A fire-resistant busway section clamps its flat copper bars between two side walls, tied by a cover above and one below. This part is the front wall. Sizes run from the housing's centre plane, its axis and mid-length.
- Stack: its front face, a bare earth bar 120 high, lies 17.25 from the plane.
- Covers: their flat faces lie 64 above and below the axis, 1770 long and out to 48, where they bend away into walls whose outsides are 52.5 from the plane. M8 bolts sit 32.5 from the plane, at ±65, 265, 465, 665 and 865; their nuts have 17.9 flanges.
- Earth bar: eight M6 studs, 44 above the axis, pitch 60 about mid-length.
- Ends: a steel frame 121.5 high stands against the wall's outside, between the covers.
- Short circuit: 46 kN per metre outward, or 0.38 MPa.
- It must carry heat from the bars to air at up to 40 °C.
- Room: 80 from the plane.
- 6,000 a year.

The wall has to press on a flat stack and also reach both covers, so it is a channel with its back to the bars: 128 high, with flanges 35.25 wide that end level with the covers' walls. One section runs the whole 1770, which suits roll forming from galvanised DX51D coil.

The sheet is 3 thick. Alone, with its edges held, the web would reach 0.38 × 122² / 12 / 1.5 = 310 MPa in a short circuit. The copper behind it shares the bending. How much it takes must be tested, because DX51D has no guaranteed yield.

Each flange has ten 9 mm holes for the M8 bolts. At 32.5 from the plane, a nut's flange clears the inside bend of R3 by 0.3. The 3 mm flanges leave 122 between them, so the end frame slides in with 0.5 of play.

Eight 7 mm holes in the web clear the M6 earth studs.

The part in OpenSCAD (millimetres):

```openscad
// Front side plate: a channel with holes for the earth studs.

$fn = 96;

HEIGHT = 165;
HOUSING_LENGTH = 1770;
SHEET = 2.5;
BAR_THICKNESS = 5;
EARTH_THICKNESS = 2.5;
WRAP = 1.25; // thirteen layers of mica
PHASES = ["N", "L3", "L2", "L1"];
STACK_PITCH = BAR_THICKNESS + 2 * WRAP;
PACKER = 1;
ROOM_WIDTH = EARTH_THICKNESS + len(PHASES) * STACK_PITCH + 2 * PACKER;
TROUGH_WIDTH = 105; // outside; the side plates' flanges are flush with it
TROUGH_DEPTH = 16;
SIDE_SHEET = 3; // of the side plates, whose webs bear a short circuit
SIDE_BEND_RADIUS = 3;
WEB_WIDTH = ROOM_WIDTH + 2 * SIDE_SHEET; // over both side plates
ROOM_HEIGHT = HEIGHT - 2 * (TROUGH_DEPTH + SHEET);
BOLT_PITCH = 200;
BOLT_MIDDLE_PITCH = 130;
BOLTS_A_HALF_ROW = 5;
BOLT_Y = 32.5;
BOLT_HOLE = 9; // in flanges and end blocks, ISO 273 medium
BOLT_XS = [for (way = [-1, 1], k = [0 : BOLTS_A_HALF_ROW - 1]) way * (BOLT_MIDDLE_PITCH / 2 + k * BOLT_PITCH)];
EARTH_STUDS = 8;
EARTH_STUD_PITCH = 60;
EARTH_STUD_XS = [for (k = [0 : EARTH_STUDS - 1]) (k - (EARTH_STUDS - 1) / 2) * EARTH_STUD_PITCH];
EARTH_STUD_Z = 44; // above the axis
EARTH_STUD_HOLE = 7; // in the web, ISO 273 coarse

eps = 0.1;

// Area from the web to the flanges' edge, rounded at the web.
module channel_outline(web, edge, height, radius) {
    hull() {
        for (way = [-1, 1])
            translate([web + radius, way * (height / 2 - radius)])
                circle(radius);
        translate([edge - 1, -height / 2])
            square([1, height]);
    }
}

// The section of the folded sheet.
module folded_section() {
    web = ROOM_WIDTH / 2;
    edge = TROUGH_WIDTH / 2;
    difference() {
        channel_outline(web, edge, ROOM_HEIGHT, SIDE_BEND_RADIUS + SIDE_SHEET);
        channel_outline(web + SIDE_SHEET, edge + eps, ROOM_HEIGHT - 2 * SIDE_SHEET, SIDE_BEND_RADIUS);
    }
}

// Channel, open toward +y. The origin is the middle of the housing.
module rear_side_plate() {
    difference() {
        rotate([90, 0, 90])
            linear_extrude(HOUSING_LENGTH, center = true)
                folded_section();
        for (x = BOLT_XS)
            translate([x, BOLT_Y, 0])
                cylinder(d = BOLT_HOLE, h = ROOM_HEIGHT + 2 * eps, center = true);
    }
}

module front_side_plate() {
    difference() {
        rear_side_plate();
        for (x = EARTH_STUD_XS)
            translate([x, (WEB_WIDTH - SIDE_SHEET) / 2, EARTH_STUD_Z])
                rotate([90, 0, 0])
                    cylinder(d = EARTH_STUD_HOLE, h = SIDE_SHEET + 2 * eps, center = true);
    }
}

front_side_plate();
```
